- Front half of a cover round the foot of an upright servo motor. It leads cooling air up along the motor. A separate rear half comes off for greasing while this one stays.
- Datum: centre of the round plate, 260 mm across, on which the motor stands; x points ahead, y left.
- Motor 176 mm square; its terminal box starts 168 mm up.
- This half is held by two M6 threads in the plate, at (20, 118) and (20, −118), reached from above before the motor is set in place; its terminal box then stands over one of them.
- The halves meet across the motor's middle.
- A clip for a 14 mm cable goes on the right side, 60 ahead and 134 up, on an M6 screw.
- Warm motor, dusty hall; flame-retardant.
- 1,000 a year.

The air needs a way in, a narrow way past the motor and a way out. The lower part is therefore a drum of 300 mm, which overhangs the plate and leaves a 17 mm gap for air all round. Above it stands a square tower, 199 mm outside at its foot and 196 mm at its top, that keeps 7 to 9 mm from the motor. It is open on top and ends at 160 mm, under the terminal box.

That shape, with screw wells in it, is dear to fold or weld but simple to mould, and a thousand a year can carry a tool. I use flame-retardant PC-ABS with a 3 mm wall.

The mould opens upward. The drum's walls lean 1.5°, the tower's 1°, and the seam itself leans 3.5°, so that core and cavity close on a slope instead of rubbing. Each screw sits at the bottom of an open well on a 4 mm foot. The clip's hole faces sideways, so it is drilled afterwards, which saves a slide in the tool.

CAD program (CadQuery, mm):

```python
"""Front shroud."""

import math
import cadquery as cq

DRAFT = 1.5
CLEARANCE = 6.6  # for M6
CLIP_X, CLIP_Z = 60, 134
SHROUD_SCREWS = [(20, y) for y in (-118, 118)]
DIAMETER = 300
RIM = 68
SHOULDER = 80
TOWER = 202
LEAN = 1
HIGH = 160
WALL = 3
CORNER = 1.5
WELL = 14
FLOOR = 4
SEAM = 0.6
SEAM_LEAN = 3.5  # the seam leans ahead, so that core and cavity shut on a slope and the rear half lifts off


def shroud_form(inset):
    """The shroud's outside, or with an inset its inside: drum and tower, less the wells for its screws. Each corner is rounded with half a wall inside, and a wall more outside."""
    slope = math.tan(math.radians(DRAFT))
    r, side = DIAMETER / 2 - inset, TOWER - 2 * inset
    rim, shoulder = RIM - inset, SHOULDER - inset
    valley, ridge = CORNER + inset, CORNER + WALL - inset

    edge = (r - slope * rim, rim)
    profile = (
        cq.Sketch()
        .polygon([(0, 0), (r, 0), edge, (90, shoulder), (0, shoulder), (0, 0)])
        .vertices(cq.selectors.NearestToPointSelector((*edge, 0)))
        .fillet(6 - inset)
    )
    skirt = cq.Workplane("XZ").placeSketch(profile).revolve(360, (0, 0, 0), (0, 1, 0))
    tower = (
        cq.Workplane("XY")
        .placeSketch(cq.Sketch().rect(side, side).vertices().fillet(22 - inset))
        .extrude(HIGH, taper=LEAN)
    )
    # the curved edges between rim and shoulder are where the tower meets the drum
    body = (
        skirt.union(tower)
        .edges()
        .filter(lambda e: e.geomType() != "LINE" and rim + 2 < e.Center().z < shoulder)
        .fillet(valley)
    )

    low, well = max(FLOOR - 2 * inset, 0), WELL / 2 + inset
    corner = max(CORNER - inset, 0)
    for x, y in SHROUD_SCREWS:
        pocket = cq.Workplane(
            obj=cq.Solid.makeCone(well, well + slope * SHOULDER, SHOULDER, cq.Vector(x, y, low))
        )
        if corner:
            pocket = pocket.faces("<Z").edges().fillet(corner)
        mouth = cq.selectors.BoxSelector((x - 12, y - 12, rim), (x + 12, y + 12, shoulder))
        body = body.cut(pocket).edges(mouth).fillet(ridge)
    return body


# everything ahead of the seam
ahead = (
    cq.Workplane("XY")
    .box(400, 400, 400, centered=(False, True, True))
    .translate((SEAM / 2, 0, 0))
    .rotate((0, 0, 0), (0, 1, 0), SEAM_LEAN)
    .translate((0, 0, HIGH / 2))
)

screw_holes = (
    cq.Workplane("XY")
    .pushPoints(SHROUD_SCREWS)
    .circle(CLEARANCE / 2)
    .extrude(2 * FLOOR, both=True)
)

# the hole for a cable clip, square to the tower's right side
lean = math.radians(LEAN)
clip_hole = (
    cq.Workplane(
        cq.Plane(
            origin=(CLIP_X, -TOWER / 2 + CLIP_Z * math.sin(lean), CLIP_Z * math.cos(lean)),
            xDir=(-1, 0, 0),
            normal=(0, -math.cos(lean), math.sin(lean)),
        )
    )
    .circle(CLEARANCE / 2)
    .extrude(2 * WALL, both=True)
)

result = (
    shroud_form(0)
    .intersect(ahead)
    .cut(shroud_form(WALL))
    .cut(screw_holes)
    .cut(clip_hole)
)
```
